- Hitch for a light trailed tool behind a small field robot; 20 a year.
- Datum: the axle plate's rear face, its centre line, and the ground.
- Plate: four M8 threads, 38 mm each side of centre, 166 and 190 mm above the ground.
- A round flange, 64 mm across and centred at 220 mm height, stands 8 mm out from the plate.
- A cross bar runs 64 to 89 mm behind the plate, from 158 to 184 mm height. The hitch pin must lift out behind it.
- Uprights stand 70 mm each side of centre.
- Drawbar: 16 mm upright pin, about 130 mm above the ground. Keep at least 120 mm of ground clearance.
- Pull 1,000 N at worst; 200 N up or down at the pin.
- Stones, mud, wear from the pin.

One piece of 6 mm S235, laser-cut and folded once, gives an upright leg for the plate and a level tongue for the pin. Steel stands up to the pin's wear, and zinc protects it.

The tongue lies from 128 to 134 mm above the ground, under the cross bar. The 17 mm pin hole is 124 mm behind the plate. The pin stands 27 mm clear of the bar and lifts straight out. The tongue narrows towards a rounded end, which gives the drawbar room to swing.

The leg is 100 mm wide. At the lower screws the pull gives 1,000 × 35 mm = 35 Nm, and an upward 200 N adds about 24 Nm. Two 9 mm holes leave 82 mm of width, or 492 mm³, so the stress is 120 MPa against a yield of 235. A 68 mm round cut in the leg's top edge clears the flange by 2 mm.

The part in CadQuery (millimetres):

```python
"""Tow bracket. Its upright leg lies on y = 0, and the tongue, for a 16 mm drawbar pin, points to -y."""

import cadquery as cq

PIVOT_Z = 220
PIVOT_FLANGE_D = 64
TOW_T, TOW_W, TOW_Z, TOW_TOP, TOW_REACH = 6, 100, 128, 204, 150
TOW_SCREWS = [(x, z) for x in (-38, 38) for z in (166, 190)]
CLEAR = {3: 3.4, 4: 4.5, 5: 5.5, 6: 6.6, 8: 9, 10: 11, 12: 13}
TOW_R = 8

bend = TOW_R + TOW_T
bracket = (
    cq.Workplane("YZ")
    .moveTo(-TOW_REACH, TOW_Z)
    .lineTo(-bend, TOW_Z)
    .tangentArcPoint((0, TOW_Z + bend), relative=False)
    .lineTo(0, TOW_TOP)
    .lineTo(-TOW_T, TOW_TOP)
    .lineTo(-TOW_T, TOW_Z + bend)
    .tangentArcPoint((-bend, TOW_Z + TOW_T), relative=False)
    .lineTo(-TOW_REACH, TOW_Z + TOW_T)
    .close()
    .extrude(TOW_W / 2, both=True)
)

half = [(22, -TOW_REACH), (TOW_W / 2, -50), (TOW_W / 2, 0)]
plan = (
    cq.Workplane("XY", origin=(0, 0, TOW_Z))
    .polyline(half + [(-x, y) for x, y in half[::-1]])
    .close()
    .extrude(TOW_TOP - TOW_Z)
    .edges("|Z")
    .edges("<Y")
    .fillet(18)
)
pin_hole = cq.Workplane("XY", origin=(0, 26 - TOW_REACH, TOW_Z)).circle(8.5).extrude(TOW_T)
bracket = bracket.intersect(plan).cut(pin_hole)

screw_holes = cq.Workplane("XZ").pushPoints(TOW_SCREWS).circle(CLEAR[8] / 2).extrude(TOW_T)
# passes the pivot housing's flange
flange_hole = cq.Workplane("XZ").center(0, PIVOT_Z).circle((PIVOT_FLANGE_D + 4) / 2).extrude(TOW_T)

result = bracket.cut(screw_holes).cut(flange_hole)
```
